- Needed: 200,000 a year of a compound reduction gear for a steering servo.
- Pin: fixed, 1.5 mm, rising from the top of a tower. That top is z = 0 and carries the gear. The tower is 3.8 mm across just below it and 7 mm across from z -2.05 down.
- Input: nylon pinion, 10 teeth, module 0.3, 20°, shift +0.3, 9 mm away, z -4.6 to -2.65. The wide wheel under that pinion passes beneath this gear, its top at z -4.6.
- Output: glass-filled nylon wheel, 35 teeth, module 0.4, 20°, shift -0.3, on the same centre, z 2.3 to 4.7. Between the two, from z -2.6 to 2.3, runs a pinion 6.7 mm across.
- A case boss ends at z 4.85 above.
- At stall: 5 N in, 18 N out.

The input mesh lies beside the tower and the output mesh above it, so the gear becomes a bell over the tower. The hollow is 7.6 mm across, which leaves 0.3 mm round the tower's foot, and its wall is 1.2 mm.

Centres of 9 mm give a 50-tooth wheel of module 0.3 at the bottom and a 10-tooth pinion of module 0.4 on top. The wheel is 1.2 mm wide for 5 N. The pinion is 3.45 mm long and covers the whole face of the wheel it drives.

Only the upper part can bear on the pin. The bore there is 4.65 mm long and 1.54 mm across, to keep the low wheel from rocking.

It is moulded in acetal, since both its mates are nylon. The gate sits in a well 0.4 mm deep under the wheel, because another wheel passes just 0.4 mm below and a stub would rub.

The model, in build123d:

```python
"""Second gear. Here z = 0 is the underside of its wheel; the top of the tower is at z 4.2, 0.05 mm of end play under the floor of the hollow."""

import math
from build123d import *

HIGH_SEAM = 23
DRAFT, SHORT_DRAFT = 0.5, 1  # degrees, on deep and on shallow walls
ROOT_R = 0.35
LEAD_IN, BORE_LEAD_IN = 0.3, 0.1  # chamfers on seats, and on the fine bores of the gears
RUNNING_PLAY = 0.04
STAGE_2 = (0.3, 10, 50, 20, 0.3)
STAGE_3 = (0.4, 10, 35, 20, 0.3)
THINNING = 0.03  # modules off each tooth; with the play of the bores the output has 1.5 degrees of backlash
ROOT_RISE = 0.45  # modules from the root circle to where the full round of the root meets the flanks
FACE_1, FACE_2, FACE_3, FACE_4 = 1, 1.2, 2.4, 4.5  # widths of the four wheels
END_PLAY = 0.05
WHEEL_GAP = 0.4  # between wheels that overlap, for their float and rock
PAD_H = 0.2
GEAR_1_Z = HIGH_SEAM + PAD_H + END_PLAY
GEAR_2_Z = GEAR_1_Z + FACE_1 + WHEEL_GAP
GEAR_3_Z = GEAR_2_Z + FACE_2 + WHEEL_GAP
WHEEL_3_Z = GEAR_3_Z + FACE_4 + WHEEL_GAP
GEAR_TOP_Z = WHEEL_3_Z + FACE_3
WEB = 1.2  # webs and rims of the gears
BELL_BORE, BELL_Z = 7.6, 28.9  # the hollow of gear 2
GATE_2_R = 5.2
GATE_WELL_D = 1.6
GATE_WELL_DEPTH = 0.4
PIN_D = 1.5
GEAR_BORE = PIN_D + RUNNING_PLAY


def lean(height, angle=DRAFT):
    """How far a drafted wall moves over a height."""
    return height * math.tan(math.radians(angle))


def post(x, y, d, z_from, z_to, angle=SHORT_DRAFT):
    """A round boss or hole that is d across at z_from and narrows toward z_to."""
    height, plane = abs(z_to - z_from), Plane((x, y, z_from), x_dir=(1, 0, 0), z_dir=(0, 0, z_to - z_from))
    if not angle:
        return Solid.make_cylinder(d / 2, height, plane)
    return Solid.make_cone(d / 2, d / 2 - lean(height, angle), height, plane)


def lead_in(x, y, d, z, way, size=LEAD_IN):
    """The chamfer at the mouth of a hole that runs up (way 1) or down (way -1) from z."""
    return post(x, y, d + 2 * size, z, z + way * size, 45)


def rounded(hollow, z):
    """A hollow whose floor, at height z, meets its walls in a radius."""
    return hollow.fillet(ROOT_R, [e for e in hollow.edges().filter_by(Plane.XY) if abs(e.center().Z - z) < 0.01])


def gear_outline(module, teeth, pressure_angle, shift, tooth_at, thinning=THINNING):
    """Involute spur teeth with full round roots; one of them points toward the angle tooth_at."""
    alpha = math.radians(pressure_angle)
    pitch_r = module * teeth / 2
    base_r = pitch_r * math.cos(alpha)
    tip_r, root_r = pitch_r + module * (1 + shift), pitch_r - module * (1.25 - shift)
    half_at_base = (math.pi / 2 + 2 * shift * math.tan(alpha) - thinning) / teeth + math.tan(alpha) - alpha

    def flank(r):
        roll = math.acos(min(base_r / r, 1))
        return half_at_base - math.tan(roll) + roll

    def polar(r, angle):
        return r * math.cos(angle), r * math.sin(angle)

    foot_r = root_r + module * ROOT_RISE
    radii = [foot_r + (tip_r - foot_r) * k / 5 for k in range(6)]
    step, edges = 2 * math.pi / teeth, []
    for k in range(teeth):
        middle = math.radians(tooth_at) + k * step
        rising = [polar(r, middle - flank(r)) for r in radii]
        falling = [polar(r, middle + flank(r)) for r in reversed(radii)]
        edges += [
            Edge.make_spline([Vector(p) for p in rising]),
            Edge.make_three_point_arc(rising[-1], polar(tip_r, middle), falling[0]),
            Edge.make_spline([Vector(p) for p in falling]),
            Edge.make_three_point_arc(falling[-1], polar(root_r, middle + step / 2), polar(foot_r, middle + step - flank(foot_r))),
        ]
    return Face(Wire(edges))


def pinion(stage, toward, z):
    """The pinion of a stage at height z, with a tooth toward its wheel."""
    module, teeth, _, pressure_angle, shift = stage
    return gear_outline(module, teeth, pressure_angle, shift, toward).translate((0, 0, z))


def wheel(stage, toward, z, more_shift=0, more_thinning=0):
    """The wheel of a stage at height z, with a gap toward its pinion."""
    module, _, teeth, pressure_angle, shift = stage
    return gear_outline(module, teeth, pressure_angle, -shift - more_shift, toward + 180 / teeth, THINNING + more_thinning).translate((0, 0, z))


def pin_bore(length):
    """The running bore of a compound gear, with its lead-in."""
    return [post(0, 0, GEAR_BORE, 0, length, 0), lead_in(0, 0, GEAR_BORE, 0, 1, BORE_LEAD_IN)]


def gate_well(radius):
    """The dimple in the underside of a wheel in which its pin gate breaks off."""
    return post(radius, 0, GATE_WELL_D, 0, GATE_WELL_DEPTH, 10)


hollow, height = BELL_Z - GEAR_2_Z, GEAR_TOP_Z - GEAR_2_Z
with BuildPart() as gear:
    extrude(wheel(STAGE_2, 0, 0), FACE_2)
    # Bell that covers the tower of the deck
    add(post(0, 0, BELL_BORE + 2 * WEB, FACE_2, hollow + WEB))
    fillet(gear.edges().filter_by(GeomType.CIRCLE).sort_by(Axis.Z)[-1], 0.5)
    add(rounded(post(0, 0, BELL_BORE, 0, hollow), hollow), mode=Mode.SUBTRACT)
    extrude(pinion(STAGE_3, 0, hollow + WEB), height - hollow - WEB)
    add([bore.translate((0, 0, hollow)) for bore in pin_bore(height - hollow)], mode=Mode.SUBTRACT)
    add(gate_well(GATE_2_R), mode=Mode.SUBTRACT)

result = gear.part
```
